- Closes a hand hole in the cable chamber of a robot's turret. It comes off when someone works on the cables.
- Datum: the lower left of four M4 threads in a flat, milled face. The others are at (83, 0), (63, 60) and (0, 60) mm.
- The hand hole runs from 5 to 73 mm across and from 6 to 55 mm up. Its corners are round, and its right side leans in by 10 mm towards the top.
- The milled face ends about 8 mm outside the screws' centres.
- No load but a knock. Dust and weld spatter must stay out.
- 200 a year.

Nothing pulls on this cover, so it only has to lie flat and stay on. Sheet of 6061-T6, 2 mm thick, does that between screws at most 83 mm apart. It is laser cut in one go, holes included, then tumbled and painted.

The outline is the shortest line round the four screws at 7 mm from their centres. That keeps it just inside the milled face, so no edge hangs over the rough casting. It also laps the hand hole by more than 10 mm all round, which is a wide enough band for sealant. The slanted side follows from the screws.

The holes are 4.5 mm for M4, and button heads keep the outside smooth where cables and sleeves brush past.

The part in CadQuery (millimetres):

```python
"""Chamber cover, drawn where it sits on the turret: Y runs across, Z up and X out of the milled face, which is at x = 54. The brief's datum is at y = -69, z = 290."""

import cadquery as cq

CLEARANCE = {4: 4.5}

CHAMBER_X, CHAMBER_COVER = 54, [(-69, 290), (14, 290), (-6, 350), (-69, 350)]
CORNER_RADIUS = 7
THICKNESS = 2

result = (
    cq.Workplane("YZ", origin=(CHAMBER_X, 0, 0))
    .polyline(CHAMBER_COVER)
    .close()
    .offset2D(CORNER_RADIUS, "arc")
    .pushPoints(CHAMBER_COVER)
    .circle(CLEARANCE[4] / 2)
    .extrude(THICKNESS)
)
```
